This tray carries a rover's computer above the deck. The computer's cover, the sensors and a camera head all stand on the same four posts. Datum: centre line over the middle axle, z from the tray's underside.

- It lies on two rails at y ±43, each 20 wide, with a slot 6.2 wide and open upward. M3 nuts, 7 long, slide in the slots.
- The computer's board is 79 long and 100 wide, from x -37.2 to 41.8. Its holes, 58 x 86, are centred at x 8.8. It rests on M2.5 spacers 8 high, threaded from below. A card hangs 3 under it, and its underside needs air.
- Load: 10 N of equipment and a hand's 50 N, shared by the four posts.
- Dry indoor use; 2,000 a year.

The holes are 86 mm apart across, exactly the rails' spacing. Each post therefore stands over a rail's slot, and its 15 N bends only the sheet across those 6.2 mm, not the 66 mm between the rails. That is 15 x 6.2 / 4 = 23 N mm; a strip as wide as the slot, less the 2.9 mm hole, sees 19 MPa, and 5052-H32 yields at about 190. Sheet of 1.5 mm is enough: 5052, laser cut and bent.

The spacers are screwed from below, and their heads hang into the rails' slots, where they locate the tray sideways. The tray's own M3 screws sit at x -14 and 31.6, 6.2 mm from those heads. A 7 mm nut and a 4.7 mm head need 5.85 mm, so they just pass.

The middle of each side edge turns up into a lip 7 mm high, enough for the brake's die to hold. It stiffens the loose tray; once mounted, the edge lies on the rail and needs no lip. The lip stays 2.5 mm under the board. An opening of 40 x 50 mm in the middle lets air reach the board's underside.

The model, in FreeCAD:

```python
"""Bay tray. Bridges the rails and carries the computer; a lip stiffens each side. The heads of its standoffs' screws lie in the rails' slots and locate it."""

import math
import FreeCAD as App
import Part
from FreeCAD import Vector

SHEET = 1.5
CLEAR = {2: 2.4, 2.5: 2.9, 3: 3.4, 4: 4.5}
RAIL_Y = 43
TRAY_X, LIP_X = (-25, 42), (-13, 28.5)
TRAY_SCREWS = (-14, 31.6)
TRAY_Y, LIP_H = 51, 7
JETSON_X = 8.8
JETSON_HOLES = (58, 86)
SIDES = (-1, 1)


def corners(size, centre=(0, 0)):
    return [(centre[0] + i * size[0] / 2, centre[1] + j * size[1] / 2) for i in SIDES for j in SIDES]


def setback(angle, t):
    """From the outside corner of two flanges to where their bend begins."""
    return 2 * t * math.tan(math.radians(angle) / 2)


def rounded_plate(x0, x1, y0, y1, t, r):
    """A plate on z = 0 with rounded corners."""
    plate = Part.makeBox(x1 - x0, y1 - y0, t, Vector(x0, y0, 0))
    return plate.makeFillet(r, [e for e in plate.Edges if e.BoundBox.ZLength > t / 2])


def folded_lip(edge, spans, top, t):
    """Sheet metal feature: a bend of 90 degrees up from y = edge and the lip above it, over a span of x."""
    x0, x1 = spans

    def on_bend(r, angle):
        a = math.radians(angle)
        return Vector(x0, edge + r * math.sin(a), 2 * t - r * math.cos(a))

    outer = [on_bend(2 * t, a) for a in (0, 45, 90)]
    inner = [on_bend(t, a) for a in (90, 45, 0)]
    outer_top = Vector(x0, outer[2].y, top)
    inner_top = Vector(x0, inner[0].y, top)
    section = Part.Wire([
        Part.Arc(*outer).toShape(),
        Part.makeLine(outer[2], outer_top),
        Part.makeLine(outer_top, inner_top),
        Part.makeLine(inner_top, inner[0]),
        Part.Arc(*inner).toShape(),
        Part.makeLine(inner[2], outer[0]),
    ])
    return Part.Face(section).extrude(Vector(x1 - x0, 0, 0))


def bore(shape, places, d, z0, z1):
    """Feature: holes along z."""
    return shape.cut([Part.makeCylinder(d / 2, z1 - z0, Vector(x, y, z0)) for x, y in places])


TRAY_HOLES = [(x, side * RAIL_Y) for x in TRAY_SCREWS for side in SIDES]
JETSON_POSTS = corners(JETSON_HOLES, (JETSON_X, 0))

flat = TRAY_Y - setback(90, SHEET)
floor = rounded_plate(TRAY_X[0], TRAY_X[1], -flat, flat, SHEET, 2)
floor = floor.cut(rounded_plate(JETSON_X - 20, JETSON_X + 20, -25, 25, SHEET, 4))  # air to the carrier's underside
lip = folded_lip(flat, LIP_X, LIP_H, SHEET)
tray = floor.multiFuse([lip, lip.mirror(Vector(0, 0, 0), Vector(0, 1, 0))]).removeSplitter()
tray = bore(tray, JETSON_POSTS, CLEAR[2.5], 0, SHEET)
tray = bore(tray, TRAY_HOLES, CLEAR[3], 0, SHEET)

result = tray
Part.show(result)
```
